Each capacitor terminal in this bank needs a solid current path to a busbar plate, 32,000 a year in all. We want one kind for both layers.

The stack, from below: film 0.25, lower plate 2.5, film 0.5, upper plate 2.5, film 0.25 mm. The plate to be joined has an 11.9 mm hole; the rest of the stack is open to 14.6 mm or more.

An M6 × 20 screw with a 1.2 mm washer comes from below, passes through, and must engage 6 to 9 mm in the terminal above, whose face is 13 mm across. Keep both ends at least 2 mm clear of the outer films.

All upper ends must lie level, whichever plate is joined and whatever its thickness tolerance. Clamp force is 2.5 kN and current 35 A rms, in warm moving air.

The level ends decide the shape. A shoulder rests on the plate face next to the middle film, the one face that plate thickness does not move. From it one end is 5.0 mm away and the other 5.5, the difference being the 0.5 mm film. Turned over, the same bush therefore fits the other layer and ends at the same two levels.

I turn it from ETP copper bar, for conductivity, and tin it. The seat is 12 mm, knurled, with 0.1 mm of interference in the hole; solder then fills the knurl. The body is 14 mm, which gives a 1 mm shoulder and 0.3 mm of play in the films.

The length is 10.5 mm, so the screw engages 20 − 10.5 − 1.2 = 8.3 mm. Both ends stand 2.25 mm clear of the outer films.

With a 7 mm bore and 0.2 mm chamfers the smaller end face is 67 mm²: 37 MPa under the clamp and 0.5 A/mm².

The part in FreeCAD (millimetres):

```python
"""Bush. Its shoulder sits on the face that lies on the inner film, so no plate's thickness moves its ends off level."""

import FreeCAD as App
import Part
from FreeCAD import Vector

COPPER_T = 2.5
FILM_T = 0.25
INNER_T = 2 * FILM_T  # the inner film bears the whole bus and is laid in two plies, so that no one flaw shorts it
CLEAR_D = 7
BUSH_D = 14
SEAT_D = 12
BUSH_CHAMFER = 0.2
STAND_OUT = 2.5
SEAT_L = COPPER_T + STAND_OUT
BUSH_H = 2 * SEAT_L + INNER_T

seat = Part.makeCylinder(SEAT_D / 2, SEAT_L)
head = Part.makeCylinder(BUSH_D / 2, BUSH_H - SEAT_L, Vector(0, 0, SEAT_L))
part = seat.fuse(head).removeSplitter()
ends = [e for e in part.Edges if min(abs(e.CenterOfMass.z), abs(e.CenterOfMass.z - BUSH_H)) < 1e-4]
part = part.makeChamfer(BUSH_CHAMFER, ends)
part = part.cut(Part.makeCylinder(CLEAR_D / 2, BUSH_H))

result = part
Part.show(result)
```
